The electronics tower of a small robot needs a front. It stands on a deck and helps to carry the roof, on which a camera head of about 0.2 kg sits; bumps reach 5 g.

Datum is the line through the two deck screws, M3, at x ±30, coming up from below. The deck ends 10 mm in front of that line. Behind it, a cable grommet begins at 7.5 mm, the plate that carries the circuit boards at 20.5 mm and the boards themselves at 29 mm. The roof's underside is 55 mm above the deck. Its two M3 screws come down at x ±36, 25 mm behind the datum line. The roof is 84 mm wide.

The wall shows a voltmeter module that pupils read from the front. Its digits are 14.4 × 7.4 mm. Its board is 22 mm wide and 15.5 mm high, and two M2 screws sit 15.4 mm apart, 7.5 mm below the digits' centre. Warm air should escape near the top. 1,000 a year.

The roof screws lie 25 mm behind the deck screws, so the wall has to lean back, while the display wants an upright face. The wall does both: 24 mm upright, enough for the 15.5 mm module, then a slope up to the roof.

It is one strip of 1.5 mm 5052, 84 mm wide like the roof, laser-cut and bent three times. The upright face stands 8 mm in front of the deck screws, on the deck. The foot runs back 7 mm behind them and stops 0.5 mm short of the grommet. Foot and top flange carry M3 clinch nuts, because the screws come from outside the tower.

The display looks through a 15 × 8 mm window with two 2.4 mm screw holes below it. Five slots in the slope let warm air out.

Half of the head's 10 N at 5 g, pushing forward at 55 mm height, bends the foot with 275 N mm. Over 84 × 1.5 mm that is 9 MPa.

CAD program (OpenSCAD, mm):

```openscad
// Front wall. It faces -y; the datum line through the deck screws lies at y = -11, and the deck's top at z = 118.5.

$fn = 96;
eps = 0.01;

SIDES = [1, -1];  // left, right
FRAME_T = 2;  // sheet gauges; every inside bend radius is one thickness
COVER_T = 1.5;
M2_FREE = 2.4;
CLINCH_HOLE = 4.2;
SIDE_TOP = 116.5;
DECK_Z = SIDE_TOP + FRAME_T;
HOOD_HALF = 42;
HOOD_TOP = 173.5;
HOOD_FOOT_X = 30;
HOOD_SCREW_X = 36;
FRONT_WALL = [[-4, DECK_Z], [-19, DECK_Z], [-19, 142.5], [9, HOOD_TOP], [19, HOOD_TOP]];  // outer face, in (y, z)
HOOD_FOOT_Y = -11;
HOOD_SCREW_Y = 14;
DISPLAY_Z = 134;
DISPLAY_WINDOW = [15, 8];
DISPLAY_SCREWS = [[-7.7, -7.5], [7.7, -7.5]];

function polar(r, angle) = r * [cos(angle), sin(angle)];

function heading(a, b) = atan2(b[1] - a[1], b[0] - a[0]);

// One face of a bent sheet, depth below the outer face given by points.
// Every bend turns right, about a centre two thicknesses below that face.
function sheet_face(points, t, depth) =
    let (
        last = len(points) - 1,
        ways = [for (i = [0 : last - 1]) heading(points[i], points[i + 1])],
        steps = ceil($fn / 4)
    )
    [
        points[0] - polar(depth, ways[0] + 90),
        for (i = [1 : last - 1])
            let (
                before = ways[i - 1],
                turn = ways[i] - before,
                centre = points[i] - polar(2 * t / cos(turn / 2), before + turn / 2 + 90)
            )
            for (k = [0 : steps])
                centre + polar(2 * t - depth, before + 90 + turn * k / steps),
        points[last] - polar(depth, ways[last - 1] + 90)
    ];

// The section of a bent sheet: points run along its outer face.
module strip(points, t) {
    near = sheet_face(points, t, 0);
    far = sheet_face(points, t, t);
    polygon(concat(near, [for (i = [len(far) - 1 : -1 : 0]) far[i]]));
}

// A round-ended slot between two centres.
module slot(a, b, w) {
    hull()
        for (p = [a, b])
            translate(p) circle(d = w);
}

// Cuts a drawing through the sheet whose outer face is at z = 0.
module cut() {
    linear_extrude(2 * (COVER_T + eps), center = true) children();
}

module roof_slots() {
    for (s = SIDES, up = [13.5, 28.5])
        slot([s * 15.5, up], [s * 29.5, up], 4.5);
    slot([0, 13.5], [0, 29.5], 3);
}

module display_holes() {
    square(DISPLAY_WINDOW, center = true);
    for (p = DISPLAY_SCREWS)
        translate(p) circle(d = M2_FREE);
}

module clinch_holes(x, y) {
    for (s = SIDES)
        translate([s * x, y]) circle(d = CLINCH_HOLE);
}

difference() {
    rotate([90, 0, 90])
        linear_extrude(2 * HOOD_HALF, center = true)
            strip(FRONT_WALL, COVER_T);

    // sloping roof
    translate([0, FRONT_WALL[2][0], FRONT_WALL[2][1]])
        rotate([heading(FRONT_WALL[2], FRONT_WALL[3]), 0, 0])
            cut() roof_slots();

    // display
    translate([0, FRONT_WALL[1][0], DISPLAY_Z])
        rotate([90, 0, 0])
            cut() display_holes();

    // foot and hood screws
    translate([0, 0, DECK_Z])
        cut() clinch_holes(HOOD_FOOT_X, HOOD_FOOT_Y);
    translate([0, 0, HOOD_TOP])
        cut() clinch_holes(HOOD_SCREW_X, HOOD_SCREW_Y);
}
```
